A gripper's jaw carries a finger and slides 4 mm outward in a greased guide; 3,200 are needed a year; sizes count from the gripper's axis and the jaw's underside when closed. The aluminium guide is 10.4 mm wide with three grooves a side at 2.8, 5.8 and 8.8 mm height, 2.1 mm deep, 1.9 mm wide at the mouth, with 14° flanks, and must not be loaded inside 11 mm radius; a hook flange 6.4 × 2.6 mm on a 3.6 mm neck drives the jaw both ways, its face leaning inward at 32° from 19 mm radius. The finger sits at 12.3 mm height on two M3 screws with 5 mm sleeves at 19.7 and 31.7 mm, bringing 39 N m in the travel direction, a fixed plate covers everything inside 16.1 mm from 11.3 mm height, and a 4.4 mm wide cam plate is screwed under some jaws at 23.6 mm.

Ribs and slot both wear, so the jaw is 16MnCr5, milled from flat bar, case-hardened, ground and blackened.

The body is 10.2 mm wide, 0.1 mm clear of the guide's walls, and the rib flanks carry the load, each with 0.04 mm of play. The ribs lead in on an arc that starts at 11 mm radius and reaches full depth at 14.7 mm, which keeps load off the weak part of the guide.

The inner end is cut at 32° and has a T-slot for the hook's flange. A grinding wheel cannot get in there, so the slot is broached with 0.05 mm of play a face to take the quench's movement. Lips 2.2 mm thick pull the jaw in, and their tops are a rest for the hook during assembly.

The tail passes 0.2 mm under the plate, and the finger pad stays 0.4 mm outside it. A 1.6 mm pocket underneath keys the cam's plate.

The model, in CadQuery:

```python
"""Base jaw. Its origin lies on the gripper's axis, level with its underside.

HEIGHT and the sizes ending in _Z count from the gripper's mounting face, 29 mm below that origin.
"""

import math
import cadquery as cq

EDGE = 0.3  # broken edges and lead-ins
TAP_LEAD = 0.1
HEIGHT = 41.3
TOP_Z = 40.3
SLOT_W = 10.4
SLOT_Z = 28.8
TEETH, TOOTH_PITCH, TOOTH_Z = 3, 3, 31.8
GROOVE_W, GROOVE_DEPTH, FLANK_ANGLE = 1.9, 2.1, 14
SIDE_GAP, FLOOR_GAP = 0.1, 0.2
TOOTH_ROUND = 0.5  # roots of the jaw's ribs, and tips of the housing's teeth
GROOVE_ROUND = 0.4  # roots of the housing's teeth, and crests of the jaw's ribs
FLANK_PLAY = 0.04  # the same on all twelve flanks, which the wheel goes over after hardening; the hard anodising takes up 0.015 of it
JAW_W = SLOT_W - 2 * SIDE_GAP
JAW_Z = SLOT_Z + FLOOR_GAP
JAW_H = HEIGHT - JAW_Z
JAW_TAIL_R = 7
JAW_TAIL_H = TOP_Z - FLOOR_GAP - JAW_Z  # passes under the top plate
RIB_R, RIB_STUB, RIB_LEAD_R = 11, 0.45, 5  # all ribs lead in on one arc, and bear only outside the top plate's screws
PAD_R, JAW_END_R = 16.5, 34.9
PAD_EDGE = 0.4
FINGER_PITCH = 12  # finger face of size 50: two M3 with centring sleeves of 5
FINGER_R = [(PAD_R + JAW_END_R + side * FINGER_PITCH) / 2 for side in (-1, 1)]
FINGER_TAP = (3, 0.5, 8, 9.2)  # thread, pitch, depth of the thread, depth of the core hole
SLEEVE_D = 5
SLEEVE_SEAT = 2.5
SLEEVE_SEAT_EDGE = 0.25
RAMP_ANGLE = 32  # from the main axis
RAMP_SLOPE = math.tan(math.radians(RAMP_ANGLE))
RAMP_R = 19  # where the ramp passes the jaw's underside
RAMP_W, NECK_W = 6.4, 3.6
HOOK_T = 2.6
BLEND_D = 6.35  # ball mill, for the rest on the lips
LIP_T, NECK_GAP = 2.2, 0.15
RAMP_PLAY = 0.05  # no wheel gets into the T-slot: it is broached to size, and this play takes the quench's movement
T_SLOT_ROUND = 0.5
T_SLOT_W, T_SLOT_T = RAMP_W + 2 * T_SLOT_ROUND, HOOK_T + 2 * RAMP_PLAY
REST_H = 9.9  # the lips end lower than the slot's floor: in assembly the hook rests on them, and the floor is the jaw's stop
REST_R = 9.9  # from here the slot's walls rise from the rest in a blend, with no step at their roots
LIP_R = RAMP_R - REST_H * RAMP_SLOPE - (HOOK_T + RAMP_PLAY) / math.cos(math.radians(RAMP_ANGLE))  # the lips' edge on that rest
LIP_LEAD_L, LIP_LEAD_W, LIP_LEAD_T = 7.2, 1.8, 0.85  # lead-in over that edge
HOLDER_R, HOLDER_TAP = 23.6, (2, 0.4, 4.1, 5.3)
HOLDER_W = 4.4
HOLDER_T = 1.6
HOLDER_CORNER, HOLDER_GAP = 1.6, 0.05  # it is keyed in a pocket under the jaw
LUG_X = 2.1
LUG_L = 3
HOLDER_L = HOLDER_W / 2 + LUG_X + LUG_L


def ramp_plane():
    """Across the ramp: x points out of the ramp's face, z runs up it."""
    c, s = math.cos(math.radians(RAMP_ANGLE)), math.sin(math.radians(RAMP_ANGLE))
    return cq.Plane(origin=(RAMP_R, 0, 0), xDir=(c, 0, s), normal=(-s, 0, c))


def tooth_side():
    """The three ribs of one side of the jaw, from below."""
    points, slope = [], math.tan(math.radians(FLANK_ANGLE))
    root, tip = SLOT_W / 2 - SIDE_GAP, SLOT_W / 2 + GROOVE_DEPTH - SIDE_GAP
    for k in range(TEETH):
        for y, side in ((root, -1), (tip, -1), (tip, 1), (root, 1)):
            half = GROOVE_W / 2 - (y - SLOT_W / 2) * slope - FLANK_PLAY
            points.append((y, TOOTH_Z + k * TOOTH_PITCH + side * half - JAW_Z))
    return points


def both_sides(half):
    return half + [(-y, z) for y, z in reversed(half)]


def point(d):
    """Length of a twist drill's point."""
    return d / 2 / math.tan(math.radians(59))


def tapped(tap, lead=TAP_LEAD):
    """The room of a blind tapped hole, from z = 0 down."""
    d, pitch, depth, drilled = tap
    r, core = d / 2, (d - pitch) / 2
    outline = [(0, 0), (r + lead, 0), (r, -lead), (r, -depth), (core, -depth), (core, -drilled), (0, -drilled - point(2 * core))]
    return cq.Workplane("XZ").polyline(outline).close().revolve(360, (0, 0), (0, 1))


def holder_pocket():
    """Under a jaw; its round corners lie beyond the holder's square nose."""
    return (
        cq.Workplane("XY", origin=(HOLDER_R - HOLDER_W / 2 - HOLDER_GAP, 0, 0))
        .box(HOLDER_L + HOLDER_CORNER + 2 * HOLDER_GAP, HOLDER_W + 2 * HOLDER_GAP, HOLDER_T, centered=(False, True, False))
        .edges("|Z")
        .fillet(HOLDER_CORNER + HOLDER_GAP)
    )


def jaw_section():
    """Across a jaw, with its underside on the x axis."""
    side = JAW_W / 2
    outline = both_sides([(side, 0), *tooth_side(), (side, JAW_H)])
    return (
        cq.Sketch()
        .polygon(outline + outline[:1])
        .vertices("not(<X or >X or <Y or >Y)")
        .fillet(TOOTH_ROUND)
        .reset()
        .vertices("<X or >X")
        .fillet(GROOVE_ROUND)
        .reset()
    )


side = JAW_W / 2
jaw = (
    cq.Workplane("YZ")
    .workplane(offset=JAW_TAIL_R)
    .placeSketch(jaw_section())
    .extrude(JAW_END_R - JAW_TAIL_R)
    .cut(cq.Workplane("XY", origin=(0, 0, JAW_TAIL_H)).box(PAD_R, JAW_W, JAW_H, centered=(False, True, False)))
    .faces(">Z")
    .edges()
    .chamfer(PAD_EDGE)
)

# Lead-in of the ribs
rib_lead_y = side + RIB_STUB + RIB_LEAD_R
jaw = jaw.cut(
    cq.Workplane("XY")
    .pushPoints([(0, -rib_lead_y), (0, rib_lead_y)])
    .slot2D(2 * RIB_R + 2 * RIB_LEAD_R, 2 * RIB_LEAD_R)
    .extrude(JAW_H)
)

# Oblique end with the T-slot for the wedge hook
t_slot = (
    cq.Sketch()
    .push([(RAMP_PLAY - T_SLOT_T / 2, 0)])
    .rect(T_SLOT_T, T_SLOT_W)
    .reset()
    .vertices()
    .fillet(T_SLOT_ROUND)
    .reset()
    .push([(RAMP_PLAY - JAW_H / 2, 0)])
    .rect(JAW_H, NECK_W + 2 * NECK_GAP)
    .reset()
    .push([(-HOOK_T - RAMP_PLAY - LIP_T - JAW_H / 2, 0)])
    .rect(JAW_H, 2 * JAW_W)
    .reset()
    .clean()
)
jaw = jaw.cut(cq.Workplane(ramp_plane()).placeSketch(t_slot).extrude(2 * JAW_H, both=True))

# Rest on top of the lips, with lead-ins for the hook's neck and flanges
jaw = jaw.cut(
    cq.Workplane("XZ")
    .center(0, REST_H + BLEND_D / 2)
    .slot2D(2 * REST_R + BLEND_D, BLEND_D)
    .extrude(JAW_W, both=True)
)
neck_lead_l, neck_lead_w = 2 * (LIP_R + LIP_LEAD_W), NECK_W + 2 * (NECK_GAP + EDGE)
jaw = jaw.cut(
    cq.Workplane("XY", origin=(0, 0, REST_H))
    .rect(neck_lead_l, neck_lead_w)
    .workplane(offset=-LIP_LEAD_T)
    .rect(neck_lead_l - 2 * LIP_LEAD_T, neck_lead_w - 2 * LIP_LEAD_T)
    .loft(ruled=True)
)
jaw = jaw.cut(
    cq.Workplane("XY", origin=(LIP_R - EDGE + LIP_LEAD_W / 2, 0, REST_H))
    .slot2D(LIP_LEAD_L, LIP_LEAD_W, 90)
    .workplane(offset=-LIP_LEAD_T)
    .slot2D(LIP_LEAD_L - 2 * LIP_LEAD_T, LIP_LEAD_W - 2 * LIP_LEAD_T, 90)
    .loft(ruled=True)
)

# Finger face
jaw = (
    jaw.faces(">Z")
    .workplane(origin=(0, 0, 0))
    .pushPoints([(r, 0) for r in FINGER_R])
    .cskHole(SLEEVE_D, SLEEVE_D + 2 * SLEEVE_SEAT_EDGE, 90, SLEEVE_SEAT)
)
for r in FINGER_R:
    jaw = jaw.cut(tapped(FINGER_TAP).translate((r, 0, JAW_H)))

# Pocket and thread for a cam holder
jaw = jaw.cut(holder_pocket())
jaw = jaw.cut(tapped(HOLDER_TAP).rotate((0, 0, 0), (1, 0, 0), 180).translate((HOLDER_R, 0, HOLDER_T)))

result = jaw
```
